- Lockable front of a wall-mounted switch panel, opened 120° by hand. Indoors, 600 a year.
- Datum: middle of the cabinet's front, x toward the hinges; depths from the cabinet's rear.
- Cabinet: 700 wide and 997 high, with its front lip at depth 295. Rubber buffers on the lock side stand 3.5 proud of it.
- Two concealed hinges, 50 long, at heights ±400. Their axis is at x 340, depth 309. The fixed halves stand on the lip; the leaves lie on the door's inside.
- Quarter-turn lock at x -300, height 0: M22 body with flats 20 across. Its collar stands 4 proud, and the panel is 320 deep over it.
- Switch handles behind the door reach depth 312.
- Two upright stiffeners, 900 long, are welded inside at x ±164.
- Studs are welded inside too: two M5 for each hinge leaf, at x 315 and 17 above and below the hinge's middle, and an M6 for the earth strap at x 305, height -80.

The door is a large, lightly loaded cover, so it is 1 mm DC01: laser-cut, folded into a tray, and powder-coated after its stiffeners and studs are welded on. It measures 694 x 991, which leaves 3 mm inside the cabinet's outline all round.

Its face lies at depth 316, so the lock's collar ends at 320. The inside clears the handles by 3 mm.

The hinges set the flange depth. At 18 mm, the flange's rear corner swings on a radius of √(7² + 11²) = 13.0 mm, and the lip is 14 mm from the axis. A 20 mm flange would swing on 14.8 mm and strike it. At each hinge a 53 mm gap lets the fixed half pass through the flange.

The sheet weighs about 745 cm³ x 7.85 = 5.8 kg, and alone puts 57 x 340 / 800 = 24 N sideways on each hinge.

The lock hole is 22.5 across with flats at 20.2, so the lock can't turn in it. Cut edges are broken by 0.2 mm for the powder. The rim's inner edge is broken too, along all four sides: powder would thin on a sharp edge, and a hand takes hold there. At the corners the flanges' upright inner edges stay sharp, since the next flange shuts them in.

CAD program (FreeCAD, mm):

```python
"""Outer door. Its rim is broken all round, inside and out, but for the upright edges that are shut in at the corners"""

import FreeCAD as App
import Part
from FreeCAD import Vector

SHEET = 1.2  # the cabinet's sheet; here it only sets the width of the hinge gaps
CORNER_GAP = 0.3  # taken off each flange's length, half at each end
EDGE_BREAK = 0.2  # the cut edges are brushed before the powder goes on
DOOR_SHEET, DOOR_WIDTH, DOOR_HEIGHT, DOOR_FLANGE = 1, 694, 991, 18
HINGE_PITCH = 800
HINGE_LENGTH = 50
LOCK_X = -300
LOCK_HOLE = (22.5, 20.2)


def spaced(count, pitch, middle=0):
    return [middle + (k - (count - 1) / 2) * pitch for k in range(count)]


def centred_box(width, length, height, x=0, y=0, z=0):
    """A box that stands on z, with its middle at x, y."""
    return Part.makeBox(width, length, height, Vector(x - width / 2, y - length / 2, z))


def rounded_block(width, length, bottom, top, radius):
    """A block whose two lower edges along y are rounded."""
    block = centred_box(width, length, top - bottom, z=bottom)
    lower = [e for e in block.Edges
             if abs(e.CenterOfMass.z - bottom) < 1e-6 and abs(abs(e.CenterOfMass.x) - width / 2) < 1e-6]
    return block.makeFillet(radius, lower)


def folded(width, length, flange, thick, bend):
    """A strip along y with both sides folded up; bend is the inner radius."""
    outside = rounded_block(width, length, 0, flange, bend + thick)
    inside = rounded_block(width - 2 * thick, length, thick, flange, bend)
    return outside.cut(inside)


def tray(width, length, flange, thick):
    """A sheet on z = 0 with four flanges folded up; its corners are relieved."""
    fold = 2 * thick
    sides = folded(width, length - 2 * fold, flange, thick, thick)
    ends = folded(length, width - 2 * fold, flange, thick, thick)
    ends.rotate(Vector(0, 0, 0), Vector(0, 0, 1), 90)
    low = fold + thick
    lips = [centred_box(thick, length - 2 * thick - CORNER_GAP, flange - low, x=x, z=low)
            for x in spaced(2, width - thick)]
    lips += [centred_box(width - 2 * thick - CORNER_GAP, thick, flange - low, y=y, z=low)
             for y in spaced(2, length - thick)]
    return sides.multiFuse([ends] + lips).removeSplitter()


def outer_door_tray():
    """Its face is z = 0, its flanges point to +z, and y is up"""
    door = tray(DOOR_WIDTH, DOOR_HEIGHT, DOOR_FLANGE, DOOR_SHEET)
    lock = Part.makeCylinder(LOCK_HOLE[0] / 2, DOOR_FLANGE, Vector(LOCK_X, 0, 0))
    lock = lock.common(centred_box(LOCK_HOLE[1], LOCK_HOLE[1], DOOR_FLANGE, x=LOCK_X))
    door = door.cut(lock)
    for y in spaced(2, HINGE_PITCH):
        door = door.cut(centred_box(6 * SHEET, HINGE_LENGTH + 3, DOOR_FLANGE, x=DOOR_WIDTH / 2, y=y))
    return door.removeSplitter()


corners = [Part.Vertex(x, y, DOOR_FLANGE)
           for x in spaced(2, DOOR_WIDTH - 2 * DOOR_SHEET)
           for y in spaced(2, DOOR_HEIGHT - 2 * DOOR_SHEET)]
door = outer_door_tray()
rim = [f for f in door.Faces
       if 2 * f.Area < DOOR_SHEET * f.OuterWire.Length and abs(f.CenterOfMass.x - LOCK_X) > LOCK_HOLE[0]]
# The rim's long edges are all broken; of the upright ones, those shut in at the corners are left out
edges = [e for f in rim for e in f.Edges
         if e.Length > DOOR_FLANGE
         or (e.Length > DOOR_FLANGE / 2 and min(e.distToShape(c)[0] for c in corners) > CORNER_GAP)]

result = door.makeChamfer(EDGE_BREAK, edges)
Part.show(result)
```
